Design the lower end of a mower's blade motor. It closes the motor from below and carries the shaft's lower bearing close to the blade. 600 a year.

Datum: the motor housing's foot plane; heights down from it.
- Housing: bore 150 mm, free for 4 mm upward; six M6 threads on a 166 mm circle, screwed from below.
- Deck hole: 181 mm, in 3 mm sheet under the foot.
- Bearing 25 × 52 × 15 mm, lower face 90 mm down. It goes in from above. A spring pushes the shaft down with 150 N, and this bearing holds it.
- Seal 32 × 45 × 7 mm below the bearing, fitted from below.
- A turning cup, 74 mm inside, surrounds everything below 84 mm; its floor is 104 mm down.
- The upper bearing is 130 mm above this one. The blade, 66 mm below it, may take 2 kN sideways.

Bearing, seal and housing spigot must share one axis, so I turn the nose from 6061-T6 bar. At 600 a year that needs no casting tool.

A spigot of 149.96 mm, 3 mm high, centres it in the housing. The flange is 180 mm across, to pass the deck hole, and 13 mm thick, with six 6.6 mm holes.

The neck is 66 mm outside, which leaves 4 mm to the turning cup, and ends 100 mm down. Its 53 mm bore lets the bearing drop through to a tight seat of 51.985 mm. There the outer ring rests on a ledge that takes the spring's push. Below it a thin lip of 36 mm bore stops the seal.

A blow of 2 kN loads the bearing with 2,000 × 196 / 130 = 3.0 kN. Where the neck begins, 57 mm higher, that gives 173 Nm on 16,500 mm³, or 11 MPa. The wall is thick for stiffness and for the bearing's grip.

CAD program (build123d, mm):

```python
"""Spindle nose. The lower end shield: it reaches down to the blade with a 6205 bearing and a 32 x 45 x 7 seal.."""

import math
from build123d import *

TIGHT = 0.015
CLEAR = {3: 3.4, 4: 4.5, 5: 5.5, 6: 6.6, 8: 9, 10: 11, 12: 13}  # ISO 273 clearance holes
CAN_BORE = 150
NOSE_PCD = 166
NOSE_FLANGE_D = 180
NOSE_FLANGE_T = 13
NOSE_LOW = -100
SPINDLE_BEARINGS = (-90, 40)


def circle_of(count, pcd, z, first=0, down=False):
    return [Rot(0, 0, first + 360 * k / count) * Pos(pcd / 2, 0, z) * Rot(180 * down, 0, 0) for k in range(count)]


def outline(plane, points):
    """A face through corners (u, v), or (u, v, radius) where the corner is round."""
    corners, edges, runs = [Vector(p[0], p[1]) for p in points], [], []
    for k, corner in enumerate(corners):
        a, b = (corners[k - 1] - corner).normalized(), (corners[(k + 1) % len(corners)] - corner).normalized()
        r, half = points[k][2] if len(points[k]) > 2 else 0, math.radians(a.get_angle(b)) / 2
        runs.append([corner + a * (r / math.tan(half)), corner + (a + b).normalized() * (r / math.sin(half) - r), corner + b * (r / math.tan(half))] if r else [corner])
    for run, following in zip(runs, runs[1:] + runs[:1]):
        edges += [Edge.make_three_point_arc(*run)] if len(run) > 1 else []
        edges += [Edge.make_line(run[-1], following[0])] if (run[-1] - following[0]).length > 1e-6 else []
    return Face(Wire(edges)).moved(Location(plane))


def bores(places, d, depth, above=0.0):
    """Holes down the z axis of each place."""
    return [Solid.make_cylinder(d / 2, depth + above, Plane.XY.offset(-depth)).moved(place) for place in places]


def stepped(start, outside, inside=(), edge=0.5):
    """The half section of a round piece on the z axis. outside and inside: (diameter, up to z) from start upward; outer corners are chamfered."""
    def walk(steps):
        return [p for (d, z), (_, z0) in zip(steps, [(0, start), *steps]) for p in ((d / 2, z0), (d / 2, z))]

    points = walk(outside) + walk(inside or [(0, outside[-1][1])])[::-1]
    points, section = [Vector(p) for k, p in enumerate(points) if p != points[k - 1]], []
    for k, p in enumerate(points):
        a, b = points[k - 1] - p, points[(k + 1) % len(points)] - p
        broken = edge and p.X > 0 and a.cross(b).Z < 0 and min(a.length, b.length) > 2 * edge + 0.25
        section += [p + a.normalized() * edge, p + b.normalized() * edge] if broken else [p]
    return outline(Plane.XZ, [(p.X, p.Y) for p in section])


NOSE_SCREWS = circle_of(6, NOSE_PCD, -NOSE_FLANGE_T, down=True)

low = SPINDLE_BEARINGS[0]
with BuildPart() as nose:
    revolve(stepped(NOSE_LOW, [(66, -25), (76, -NOSE_FLANGE_T), (NOSE_FLANGE_D, 0), (CAN_BORE - 0.04, 3)], [(45, low - 2), (36, low - 0.8), (45, low), (52 - TIGHT, low + 16), (53, 3)]), Axis.Z)
    add(bores(NOSE_SCREWS, CLEAR[6], NOSE_FLANGE_T), mode=Mode.SUBTRACT)

result = nose.part
```
